- Closes the underside of a small camera drone and carries its video board and two cameras. Datum: floor z 0, middle plane x 0, nose toward −y; mm.
- Body above: underside at z 30.3 back from y −41.7; toward the nose it climbs to z 33.3 at y −48.7 and z 36.7 at y −58. Its battery hull, 31.5 wide, hangs to z 14 behind y −19 and to z 7 behind y 14.6.
- Body's screw points: from below at (0, 18, 9.6) and (±12.8, 10, 9.5); from above at (0, −48.5, 31.2). Screws are 1.4. The first point lies in a pocket in the hull's underside, 5.4 wide, open forward and ending at y 20.7, which takes a tab.
- Front camera: turns 90°, ahead to down, about a crosswise axis at y −42, z 17.7, on 4.0 pins whose heads start at x ±13.15. Friction rings reach x ±11.8 when free and want 0.25 of squeeze. Slots round its back, 2.6 wide at x ±5.6, end 1.5 past the axis both ways and take stops. Its flex, 5 wide, leaves upward.
- Video board: underside z 9.3, screws at (−9, −24.3) and (9, 3.6), 1.7 W of heat.
- Lower camera: 6.4 barrel at y −14.3, looking down.
- 300,000 a year; every gram counts.

One piece has to hold both cameras in line, so I mould a tub in ABS with 0.9 mm walls, open at the top, and a bracket that runs forward over the tilting camera.

Two cheeks, about 1.55 mm thick, reach forward from the tub's front. Their 4.2 mm eyes take the pins. Their inner faces stand at x 11.55 at the axis, which squeezes each ring by 0.25 mm, and ramps on their lower edges lead the rings in. The eyes lie across the draw, so the mould needs two slides. Two posts under the bracket enter the camera's slots and stop it at both ends.

The floor lies at z 5, and a round boss goes down to 3.6 round the lower lens. Long slots beside it let the board's heat out. The board stands on four bosses, two of them with screws. Cups sink the lower screw heads. The mouth's edges at the back lean by 3.2°, so that the steel shuts there without rubbing.

The part in CadQuery (millimetres):

```python
"""Belly housing."""

import math
import cadquery as cq

THIN = 0.9
DRAFT, RIB_DRAFT, SHUT_DRAFT = 1.0, 0.6, 3.2  # the last on the edges of windows and seams, where steel shuts on steel
ROUND = 0.5  # in inside corners
EASE = 0.7  # how softly the corners of an outline are rounded
SEAM, GLUE_GAP = 0.1, 0.06  # between mouldings that meet; in a glued seat
SHORT_SCREW = 4
PILOT_D, CLEAR_D, COUNTERBORE_D = 1.1, 1.6, 3.0
BOSS_D, CUP_D, CUP_H, GRIP = 3.4, 4.8, 2.6, 1.1  # boss with a pilot hole; cup that sinks a head; plastic under the head
KEEL = 7.0
DECK = 30.3
CHIN = 37.5
FRONT_SPLIT = 41.0
RIM = [(0, -61), (15.9, -59.3), (24.4, -47.7), (26, -39.3), (28.6, -26), (29.2, -11.2), (20.1, -2.4), (20.1, 22)]
CHIN_LINE, CHIN_LAND = [(0, -58.4), (16.1, -56.9), (24, -47.2), (25.8, -39.1), (28.4, -26), (29.1, -11.3), (20, -2.5), (20, 22)], 0.8
TRAY = [
    (DECK, [(0, -41.7), (14.5, -41.5), (17, -41), (18.8, -38.5), (24.8, -27.5), (27.5, -11.7), (19.5, -3), (19.5, 22)]),
    (33.3, [(0, -48.7), (15.4, -48), (21.4, -44), (25, -38.5), (28.2, -26), (28.9, -11.4), (19.9, -2.6), (19.9, 22)]),
    (CHIN - CHIN_LAND, [(0, -58), (16, -56.5), (23.8, -47), (25.7, -39), (28.35, -26), (29.05, -11.3), (19.95, -2.5), (19.95, 22)]),
    (CHIN, CHIN_LINE),
    (FRONT_SPLIT, RIM),
]
HULL_X = 15.75
STEP_Y = 14.6
TAIL_SCREW, BELLY_SCREW = (0, 18), (12.8, 10)
BRACKET_SCREW = (0, -48.5)  # over the camera, and driven from inside the nose
TAIL_SEAT, BELLY_SEAT, BRACKET_SEAT = KEEL + CUP_H, 9.5, 31.2
BELLY_Z = 5.0
BELLY = [
    (BELLY_Z, [(14, -28.8), (14.8, -12), (15, 13.6)]),
    (6.7, [(15.9, -29.3), (16.7, -12), (16.8, 14.1)]),
    (24, [(16.6, -31.8), (17.3, -13), (17.35, 14.35)]),
    (27.5, [(16.7, -33.8), (17.4, -13), (17.45, 14.4)]),
    (DECK, [(16.8, -39.5), (17.5, -13), (17.55, 14.45)]),
]
BLOCK_Z = 26.5
BLOCK = [(BLOCK_Z, [(9.8, -52.6), (13.9, -42), (14.4, -29)]), (CHIN, [(9.1, -55.8), (14.3, -42.3), (14.7, -29)])]
BLOCK_RIBS, BLOCK_RIB_PITCH, BLOCK_RIB_LOW, BLOCK_RIB_W, BLOCK_RIB_H = 6, 1.25, 28.1, 16.6, 0.85
BELLY_SLOTS, BELLY_SLOT_PITCH, BELLY_SLOT_W, BELLY_SLOT_Y = 6, 2.6, 1.4, (-26, 8.6)
SIDE_SLOT_X, SIDE_SLOT_Y, SIDE_SLOTS, SIDE_SLOT_PITCH, SIDE_SLOT_SIZE = 11.4, -23.6, 4, 7.9, (1.0, 5)
EDGE_WINDOW_X, EDGE_WINDOW_Y, EDGE_WINDOW_SIZE, VENT_DEPTH = 14.6, (-15.5, -4), (2.2, 6.2), 2.4
EYE_Y, EYE_D, EYE_Z, EYE_LENS_D = -14.3, 9.4, 3.6, 6.4
EYE_WINGS = (15, 3.6, 0.8)  # a lug on each side of the eye: span, width and height
TILT_AXIS = (0, -42, 17.7)
CASE_BACK_R = 6.2
CHEEK_X = (11.45, 13.1)
CHEEK_R = 4.8
CHEEK_RAMP = (0.7, 1.8)  # leads the O-rings in between the cheeks: depth and height
PIN_D = 4.0
PIN_PLAY = 0.2
TILT_STOP_X, TILT_STOP_HALF, TILT_STOP_DEPTH = 5.6, (1.0, 1.5), 1.3
FLEX_SLOT = (6, 2.4)  # passes the flex, 5 wide, with its plug
VIDEO_Z = 9.3
VIDEO_SCREWS = [(-9, -24.3), (9, 3.6)]


def slope(degrees):
    return math.tan(math.radians(degrees))


def flipped(points):
    return [(-x, y) for x, y in points]


def both(half):
    """A whole outline from its left half."""
    return [*half, *flipped([p for p in half if p[0]][::-1])]


def pair(place):
    return [place, *flipped([place])]


def oblong(x0, y0, x1, y1):
    return [(x0, y0), (x1, y0), (x1, y1), (x0, y1)]


def inset(points, by):
    """The outline with every side moved inward."""
    hand = math.copysign(1, sum(a[0] * b[1] - b[0] * a[1] for a, b in zip(points, points[1:] + points[:1])))
    moved = []
    for before, p, after in zip(points[-1:] + points[:-1], points, points[1:] + points[:1]):
        m, n = (cq.Vector(a[1] - b[1], b[0] - a[0], 0).normalized() * hand for a, b in ((before, p), (p, after)))
        step = (m + n) * (by / (1 + m.dot(n)))
        moved.append((p[0] + step.x, p[1] + step.y))
    return moved


def loop(points, z, ease=0.0):
    """A closed wire through the points at height z; ease rounds the corners."""
    points, edges, ends = [cq.Vector(x, y, z) for x, y in points], [], []
    for before, p, after in zip(points[-1:] + points[:-1], points, points[1:] + points[:1]):
        a, b = before - p, after - p
        back = ease / max((a.normalized() + b.normalized()).Length / 2, 0.15)
        ends.append([p + a.normalized() * min(back, 0.4 * a.Length), p, p + b.normalized() * min(back, 0.4 * b.Length)])
    for corner, following in zip(ends, ends[1:] + ends[:1]):
        if ease:
            edges.append(cq.Edge.makeBezier(corner))
        edges.append(cq.Edge.makeLine(corner[2], following[0]))
    return cq.Wire.assembleEdges(edges)


def stack(levels, wall=0.0, ease=EASE):
    """A solid through (height, half outline) levels. With wall: the room inside it, which runs out at the top."""
    lifts = [wall] + [0.7 * wall] * (len(levels) - 2) + [wall]
    wires = [loop(inset(both(half), wall), z + lift, ease) for (z, half), lift in zip(levels, lifts)]
    return cq.Workplane(obj=cq.Solid.makeLoft(wires, True))


def pad(points, z0, z1, draft=RIB_DRAFT, ease=0.0):
    """An outline drawn from z0 to z1, narrowing by draft."""
    end = inset(points, abs(z1 - z0) * slope(draft))
    return cq.Workplane(obj=cq.Solid.makeLoft([loop(points, z0, ease), loop(end, z1, ease)], True))


def boss(places, d, z0, z1, draft=RIB_DRAFT):
    """Round bosses, d across at z0 and narrowing by draft toward z1."""
    height, way = abs(z1 - z0), cq.Vector(0, 0, z1 - z0)
    solids = []
    for x, y in places:
        foot = cq.Vector(x, y, z0)
        if draft:
            solids.append(cq.Solid.makeCone(d / 2, d / 2 - height * slope(draft), height, foot, way))
        else:
            solids.append(cq.Solid.makeCylinder(d / 2, height, foot, way))
    return cq.Workplane(obj=cq.Compound.makeCompound(solids))


def screw_seat(places, z0, z1):
    """Counterbores from z0, and clearance holes out through the joint face at z1."""
    counterbores = boss(places, COUNTERBORE_D, z1 - GRIP, z0 - 0.5, -RIB_DRAFT)
    return counterbores.union(boss(places, CLEAR_D, z1 - 2 * GRIP, z1 + 0.1, 0))


def pilot(places, z, length=SHORT_SCREW):
    """Pilot holes from the joint face at z, with a lead-in."""
    holes = boss(places, PILOT_D, z, z - (length - GRIP + 0.7), 0)
    return holes.union(boss(places, PILOT_D + 0.4, z, z - 0.3, 45))


def tail_tab(grow, front):
    """Outline of the belly housing's tab round the tail screw."""
    half = CUP_D / 2 + 0.2 + grow
    return oblong(-half, front, half, TAIL_SCREW[1] + half)


def belly_mouth():
    """In plan at its sill, the opening in the belly housing's back that the hull passes through."""
    return oblong(SEAM - HULL_X, STEP_Y - 1.6, HULL_X - SEAM, STEP_Y + 25)


def front_y(levels, z):
    """Where the front face between two levels lies at height z."""
    (z0, low), (z1, high) = levels
    return low[0][1] + (high[0][1] - low[0][1]) * (z - z0) / (z1 - z0)


def between_cheeks():
    """The room between the camera's cheeks, which widens downward."""
    return pad(oblong(-CHEEK_X[0], -60, CHEEK_X[0], -20), BLOCK_Z + 1, BELLY_Z, -RIB_DRAFT)


_, axis_y, axis_z = TILT_AXIS
floor = BELLY_Z + THIN

low, high = axis_z - CHEEK_R, axis_z + CHEEK_R
deep, tall = CHEEK_RAMP
ramp = (
    cq.Workplane("XZ", origin=(0, -20, 0))
    .polyline([(CHEEK_X[0], low - 0.1), (CHEEK_X[0] + deep, low - 0.1), (CHEEK_X[0], low + tall + 0.4)])
    .close()
    .extrude(40)
)
cheeks = (
    cq.Workplane("YZ", origin=(CHEEK_X[0], 0, 0))
    .moveTo(axis_y, low)
    .lineTo(front_y(BELLY[1:3], low) + THIN / 2, low)
    .lineTo(front_y(BELLY[1:3], high) + THIN / 2, high)
    .lineTo(axis_y, high)
    .threePointArc((axis_y - CHEEK_R, axis_z), (axis_y, low))
    .close()
    .moveTo(axis_y, axis_z)
    .circle((PIN_D + PIN_PLAY) / 2)
    .extrude(CHEEK_X[1] - CHEEK_X[0])
    .cut(between_cheeks())
    .cut(ramp)
    .mirror("YZ", union=True)
)

housing = (
    stack(BELLY, ease=0.5)
    .union(stack(BLOCK, ease=0.5))
    .cut(stack(BELLY, THIN, 0.5))
    .cut(stack(BLOCK, THIN, 0.5))
)
# front and back of the belly's floor, then round the floor of the block
housing = housing.edges().filter(lambda e: abs(e.Center().z - floor) < 0.01 and abs(e.Center().x) < 0.01).fillet(ROUND)
housing = housing.edges().filter(lambda e: abs(e.Center().z - BLOCK_Z - THIN) < 0.01 and e.Center().y < -33).fillet(ROUND)
housing = housing.cut(stack(TRAY).translate((0, 0, -SEAM / 2)))
housing = housing.cut(pad(belly_mouth(), TAIL_SEAT, DECK + 1, -SHUT_DRAFT))

# louvre steps across the bracket's face
for k in range(BLOCK_RIBS):
    z = BLOCK_RIB_LOW + k * BLOCK_RIB_PITCH
    y = front_y(BLOCK, z)
    groove = [(y - 1, z - 0.1), (y, z - 0.1), (y - BLOCK_RIB_H * slope(DRAFT), z + BLOCK_RIB_H), (y - 1, z + BLOCK_RIB_H)]
    housing = housing.cut(cq.Workplane("YZ").polyline(groove).close().extrude(BLOCK_RIB_W / 2, both=True))

# cheeks that carry the camera, its two stops, and the slot for its flex
housing = housing.union(cheeks)
(x, y), tip = TILT_STOP_HALF, axis_z + CASE_BACK_R - TILT_STOP_DEPTH
stop = pad(oblong(TILT_STOP_X - x, axis_y - y, TILT_STOP_X + x, axis_y + y), tip, BLOCK_Z + 0.5, -RIB_DRAFT)
housing = housing.union(stop).union(stop.mirror("YZ"))
housing = housing.cut(
    cq.Workplane(origin=(0, axis_y + 3 + FLEX_SLOT[1] / 2, BLOCK_Z - 0.1)).rect(*FLEX_SLOT).extrude(2.1)
)

# vents, and the belly camera's eye
around_eye = cq.Workplane(origin=(0, EYE_Y, BELLY_Z))
belly_slots = (
    cq.Workplane(origin=(0, sum(BELLY_SLOT_Y) / 2, BELLY_Z))
    .rarray(BELLY_SLOT_PITCH, 1, BELLY_SLOTS, 1)
    .slot2D(BELLY_SLOT_Y[1] - BELLY_SLOT_Y[0], BELLY_SLOT_W, 90)
    .extrude(VENT_DEPTH)
    .cut(around_eye.box(4 * BELLY_SLOT_PITCH, EYE_D + 2, 3 * VENT_DEPTH, combine=False))
    .cut(around_eye.box(EYE_WINGS[0] + 1, EYE_WINGS[1] + 0.6, 3 * VENT_DEPTH, combine=False))
)
side_slots = (
    cq.Workplane(origin=(0, 0, BELLY_Z))
    .pushPoints([p for k in range(SIDE_SLOTS) for p in pair((SIDE_SLOT_X, SIDE_SLOT_Y + k * SIDE_SLOT_PITCH))])
    .rect(*SIDE_SLOT_SIZE)
    .extrude(VENT_DEPTH)
)
edge_windows = (
    cq.Workplane(origin=(0, 0, BELLY_Z))
    .pushPoints([p for y in EDGE_WINDOW_Y for p in pair((EDGE_WINDOW_X, y))])
    .rect(*EDGE_WINDOW_SIZE)
    .extrude(VENT_DEPTH)
)
housing = housing.cut(belly_slots).cut(side_slots).cut(edge_windows)
span, wide, high = EYE_WINGS
wings = oblong(-span / 2, EYE_Y - wide / 2, span / 2, EYE_Y + wide / 2)
housing = (
    housing.union(boss([(0, EYE_Y)], EYE_D + 0.6, BELLY_Z + 0.3, EYE_Z, 15))
    .union(pad(wings, BELLY_Z + 0.3, BELLY_Z - high, 15, ease=0.5))
    .cut(boss([(0, EYE_Y)], EYE_LENS_D + GLUE_GAP, EYE_Z, floor, 0))
)

# fixings
tab = cq.Workplane(obj=loop(tail_tab(0, STEP_Y - 0.9), KEEL, 1.5)).toPending().extrude(TAIL_SEAT - KEEL)
housing = (
    housing.union(tab)
    .cut(screw_seat([TAIL_SCREW], KEEL, TAIL_SEAT))
    .union(boss(pair(BELLY_SCREW), CUP_D + 0.4, BELLY_Z + 0.7, BELLY_SEAT))
    .cut(screw_seat(pair(BELLY_SCREW), BELLY_Z, BELLY_SEAT))
    .union(boss([BRACKET_SCREW], BOSS_D, BLOCK_Z + 0.7, BRACKET_SEAT))
    .cut(pilot([BRACKET_SCREW], BRACKET_SEAT))
    .union(boss(VIDEO_SCREWS + flipped(VIDEO_SCREWS), BOSS_D, BELLY_Z + 0.5, VIDEO_Z))
    .cut(pilot(VIDEO_SCREWS, VIDEO_Z))
)

result = housing
```
